If the lift overruns upward, something on the mast has to meet a buffer on the carriage. That's this lug.

It sits on one flat face of a 150 mm square steel mast. The buffer points down at it, on the face's centre line, with its axis 62.5 mm out from the face and a 40 mm contact area. The lug's top belongs 90 mm above the mast's lower end. In the flange down there, two screws with 18 mm heads sit 48 mm either side of the centre line, 40 mm out from the face. They go in from above and must stay reachable with a straight key.

Design it for the lift motor stalled at full force with an empty gripper: 17 kN between lug and buffer. 40 a year.

The lug is a short cantilever. At the mast's face it sees 17,000 × 62.5 = 1.06 × 10⁶ N mm. A section 76 wide and 20 thick has W = 5067 mm³, so the stress is 210 MPa against the 345 at which S355 of this thickness yields. At 15 mm it would be 373 and fail.

Width is capped by the flange screws. Their heads begin 39 mm from the centre line, so 76 mm lets them drop past with about 1 mm each side.

It reaches 90 mm out, which backs the buffer's contact area with 7.5 mm beyond it. The two outer corners are chamfered 15 mm. Laser cut from 20 mm plate, it needs only its weld.

CAD program (FreeCAD, mm):

```python
"""Mast lug. The origin is the middle of its underside; the mast's face is at y = 45, and the buffer meets the top at z = 20."""

import FreeCAD as App
import Part
from FreeCAD import Vector

LUG = (76, 90, 20)


length, width, t = LUG
piece = Part.makeBox(length, width, t, Vector(-length / 2, -width / 2, 0))
corners = [
    e for e in piece.Edges
    if abs(e.BoundBox.ZLength - t) < 1e-3 and abs(e.CenterOfMass.y + width / 2) < 1e-3
]
piece = piece.makeChamfer(15, corners)

result = piece
Part.show(result)
```
